This plate joins a steered drive wheel's fork to the slewing ring above it. Datum: the steering axis; x runs along the wheel's axle.

- Above: a turned ring seat, 166 mm across, centred in a 110 mm bore, with twelve M8 screws on 139 mm. The ring's rollers run at 178 mm.
- Below: two fork cheeks, 40 mm thick, at x = ±85. Each has M16 screws at y = ±115 and 10 mm dowels at y = ±52, and must lift off downward.
- Also below: the steering reducer at x = 171, with a 90 mm square flange, 60 mm spigot and four M8 on 100 mm. Its pinion meshes with a fixed gear round the ring, with 0.3 mm backlash.
- On top: two M12 stop posts at radius 165, 53.3° either side of the reducer; M6 guard screws at x = 171, y = ±50.
- Cables pass the middle.
- All within radius 224.
- Loads: 30 kN upright, 10.4 kN pull at the floor, 8.4 kN at the teeth.
- 120 a year.

The cheeks stand at 85 mm and the ring's rollers run at a radius of 89, so the 30 kN passes almost straight through and a plain plate will do. I use 20 mm S355, laser-cut. Its outline follows the cheeks, posts and reducer, and its nose is trimmed to radius 221 to swing free.

Raw plate isn't flat enough for ring and cheeks. The underside is faced 1 mm deep beyond 50 mm each side of the middle, and a 170 mm seat is faced on top. That leaves 19 mm of thread for the M16 screws.

The backlash depends on the distance from ring to reducer, so the 110 mm bore and the 60 mm bore are made in one set-up. Four 9 mm holes hold the plate down for it.

The dowel holes are reamed 10.05 mm, so that the cheeks slide off. The reducer's screws go in from above, with their heads sunk in counterbores, clear of the gear above.

CAD program (CadQuery, mm):

```python
"""Turntable."""

import math
import cadquery as cq

DRIVE_W = 120
LEAD_IN = 1
CHEEK_IN = DRIVE_W / 2 + 5
CHEEK_T = 40
CHEEK_OUT, CHEEK_MID = CHEEK_IN + CHEEK_T, CHEEK_IN + CHEEK_T / 2
CHEEK_EAR_W = 262
CHEEK_SCREW_Y = 115
CHEEK_DOWEL_Y = 52
DOWEL_SLIP_D = 10.05  # the dowels, ISO 2338 m6, are pressed into the cheeks and slide into the turntable
TABLE_T, TABLE_BORE, TABLE_R, TABLE_SWING = 20, 110, 20, 221  # its nose swings inside the radius of 224 that is free
TABLE_SKIM, TABLE_LAND, TABLE_SEAT_D, TABLE_FIXTURE = 1, 100, 170, (60, 240)  # faced below for cheeks and reducer, beside a raw land, and on top for the ring seat
SLEW_PCD_IN = 139
SLEW_SCREWS = 12
MODULE = 3
GEAR_TEETH = 95
PINION_TEETH = 19
PINION_X = MODULE * (GEAR_TEETH + PINION_TEETH) / 2
SHROUD_SCREWS = 100
STEER_BOX_D = 90
STEER_BOX_PCD = 100
STEER_BOX_SPIGOT = 60
STEER_STOP = 117
PEG_D = 28
PEG_R = 165
PEG_ANGLE = math.degrees(math.asin(PEG_D / 2 / PEG_R))
STRIKER_ANGLE = 180 - STEER_STOP - 2 * PEG_ANGLE
FIXTURE_HOLE = 9
CLEAR = {3: 3.4, 4: 4.5, 5: 5.5, 6: 6.6, 8: 9, 10: 11, 12: 13.5, 16: 18}
COUNTERBORE = {8: (15, 8.5), 10: (18, 10.5), 12: (20, 12.5)}


def polar(radius, angle):
    return radius * math.cos(math.radians(angle)), radius * math.sin(math.radians(angle))


def ring(diameter, count, start=0):
    return [polar(diameter / 2, start + 360 * k / count) for k in range(count)]


def grid(width, length, x=0, y=0):
    return [(x + i * width / 2, y + j * length / 2) for i in (-1, 1) for j in (-1, 1)]


CHEEK_SCREWS = grid(2 * CHEEK_MID, 2 * CHEEK_SCREW_Y)
CHEEK_DOWELS = grid(2 * CHEEK_MID, 2 * CHEEK_DOWEL_Y)
INNER_RING_HOLES = ring(SLEW_PCD_IN, SLEW_SCREWS)
STEER_BOX_HOLES = ring(STEER_BOX_PCD, 4, 45)
STRIKERS = [polar(PEG_R, side * STRIKER_ANGLE) for side in (-1, 1)]
SHROUD_HOLES = [(PINION_X, side * SHROUD_SCREWS / 2) for side in (-1, 1)]


def turntable_blank():
    back, nose, wing = -CHEEK_OUT - 8, PINION_X + STEER_BOX_D / 2 + 8, STRIKERS[1]
    half = [(back, CHEEK_EAR_W / 2 + 6), (wing[0] - 25, wing[1] + 26), (wing[0] + 25, wing[1] + 26), (nose, STEER_BOX_D / 2 + 4)]
    swing = cq.Workplane("XY").circle(TABLE_SWING).extrude(TABLE_T)
    return (
        cq.Workplane("XY")
        .polyline([(x, -y) for x, y in half] + half[::-1])
        .close()
        .extrude(TABLE_T)
        .edges("|Z")
        .fillet(TABLE_R)
        .intersect(swing)
    )


skim_x = (TABLE_LAND + TABLE_SWING) / 2
skim = (
    cq.Workplane("XY")
    .pushPoints([(-skim_x, 0), (skim_x, 0)])
    .rect(TABLE_SWING, 2 * TABLE_SWING)
    .extrude(TABLE_SKIM)
)

table = (
    turntable_blank()
    .cut(skim)
    .faces(">Z")
    .workplane(origin=(0, 0, TABLE_T))
    .rarray(*TABLE_FIXTURE, 2, 2)
    .hole(FIXTURE_HOLE)
    .pushPoints([(0, 0)])
    .circle(TABLE_SEAT_D / 2)
    .cutBlind(-TABLE_SKIM)
    .pushPoints([(0, 0, -TABLE_SKIM)])
    .cskHole(TABLE_BORE, TABLE_BORE + 2 * LEAD_IN, 90)
    .pushPoints(INNER_RING_HOLES)
    .hole(8)
    .pushPoints(CHEEK_SCREWS)
    .hole(16)
    .pushPoints([(PINION_X + x, y) for x, y in STEER_BOX_HOLES])
    .cboreHole(CLEAR[8], *COUNTERBORE[8])
    .pushPoints(CHEEK_DOWELS)
    .hole(DOWEL_SLIP_D)
    .pushPoints(STRIKERS)
    .hole(12)
    .pushPoints(SHROUD_HOLES)
    .hole(6)
    .pushPoints([(PINION_X, 0)])
    .hole(STEER_BOX_SPIGOT)
)

result = table
```
